- Sits on a robot's wrist shaft, between the outer bearing and the nut that sets the bearings. It also carries one ear of the wrist, which must stay free to find its place along the shaft.
- Goes in after the shaft, from outside, through the ear and a lip seal.
- Distances from the bearing's inner ring, outwards:
  - 0.1 to 6.1 mm: lip seal for a 28 mm shaft
  - 8.1 to 21.1 mm: ear of cast aluminium, bore 28 mm
  - beyond 21.1 mm: recess for the nut, which is 8.4 mm high and must not touch the ear
  - 32.6 mm: end of the shaft, 20 mm in diameter
- Load: 2.5 kN radially from the ear, with a slow rocking motion at the seal.
- Yearly need: 300.

The nut must press on the bearing and never on the ear. A length of 23 mm brings the sleeve 1.9 mm out of the ear's bore, and still leaves the nut its full height of thread on the shaft.

The bore is 20 mm and the outside is ground to 27.98 mm, so it slides in the ear and gives the seal a smooth track. The ear's 2.5 kN over 28 x 13 mm is 7 MPa, which is light for aluminium.

The sleeve is bored and parted off from 42CrMo4 bar, tempered to 32 HRC, and only then ground outside. Its inner end has a 0.8 mm chamfer outside, which enters the ear and spreads the seal's lip without cutting it, and a 0.5 mm chamfer in the bore to find the shaft.

CAD program (CadQuery, mm):

```python
"""Wrist sleeve."""

import cadquery as cq

LEAD = 0.5  # lead-in chamfer of bores and spigots
SLIP = 0.02  # comes off a shaft or spigot that slides into an H7 bore
WRIST_BEARING = (20, 42, 15)
WRIST_SEAL = (28, 42, 6)
WRIST_SLEEVE = 23


def wrist_sleeve_profile():
    bore, r = WRIST_BEARING[0] / 2, (WRIST_SEAL[0] - SLIP) / 2
    return [(bore, LEAD), (bore + LEAD, 0), (r - 0.8, 0), (r, 0.8), (r, WRIST_SLEEVE), (bore, WRIST_SLEEVE)]


points = wrist_sleeve_profile()

result = cq.Workplane("XZ").polyline(points).close().revolve(360, (0, 0, 0), (0, 1, 0))
```
